In the top of a robot's hollow forearm is an opening of 230 x 38 mm, with M5 threads around it on 250 x 54 mm. It needs a closure that also carries the gripper's connections and the way out for the wrist motor's leads, so that a fitter lifts them out together. These are a valve, 90 x 18 mm and 38 mm deep, hanging inside on two M4 screws 64 mm apart, with 12 mm silencers on one long side and two 14 mm air ports, 22 mm apart, that must be reached from outside; a conduit fitting M32 x 1.5 for the motor's leads; and a tool socket M16 x 1.5. Everything below must pass through the opening.

The threads set the thickness: 5 mm gives the M32 x 1.5 and M16 x 1.5 fittings a little over three turns each, enough to hold them without nuts inside. In aluminium 5052 the plate weighs about 0.23 kg near the arm's end, a third of a steel one. It is laser cut to 270 x 68 mm and tapped.

The three fittings stand in a row, since the opening is only 38 mm wide. The valve sits toward one end and 8 mm off the middle line. Its body then keeps 2 mm from one edge of the opening, and its silencers end 6 mm from the other. Its ports stand up through two 15 mm holes.

The conduit comes next, 23 mm past the middle, and the tool socket at 70 mm. Four M5 screws at the corners release the whole set.

The model, in CadQuery:

```python
"""Wrist lid."""

import cadquery as cq

CLEARANCE = {3: 3.4, 4: 4.5, 5: 5.5, 6: 6.6, 8: 9, 10: 11, 12: 13.5, 16: 18}
LID_W = 68
LID_THICK = 5
LID_R = 8
LID_SCREW_Y = 27
LID_SCREW_IN = 10
WRIST_LID_L = 270
ENTRY_D = 32
WRIST_LID_ENTRIES = (23,)
VALVE_X = -55
VALVE_Y = -8
VALVE_SCREW_X = 32
PORT_X = 11
PORT_HOLE = 15
TOOL_SOCKET_AT, TOOL_SOCKET_THREAD = (70, -9), 16  # in the same lid, behind the conduit
SIDES = (-1, 1)


def four(a, b):
    return [(i * a, j * b) for i in SIDES for j in SIDES]


VALVE_HOLES = [(VALVE_X + s * VALVE_SCREW_X, VALVE_Y) for s in SIDES]
PORT_HOLES = [(VALVE_X + s * PORT_X, VALVE_Y) for s in SIDES]


def lid_screws(length):
    return four(length / 2 - LID_SCREW_IN, LID_SCREW_Y)


def arm_lid(length, entries, *holes):
    lid = (
        cq.Workplane("XY")
        .rect(length, LID_W)
        .extrude(LID_THICK)
        .edges("|Z")
        .fillet(LID_R)
    )
    for places, d in (
        (lid_screws(length), CLEARANCE[5]),
        ([(x, 0) for x in entries], ENTRY_D),
        *holes,
    ):
        lid = (
            lid.faces(">Z")
            .workplane(origin=(0, 0, LID_THICK))
            .pushPoints(places)
            .hole(d)
        )
    return lid


result = arm_lid(
    WRIST_LID_L,
    WRIST_LID_ENTRIES,
    (VALVE_HOLES, CLEARANCE[4]),
    (PORT_HOLES, PORT_HOLE),
    ([TOOL_SOCKET_AT], TOOL_SOCKET_THREAD),
)
```
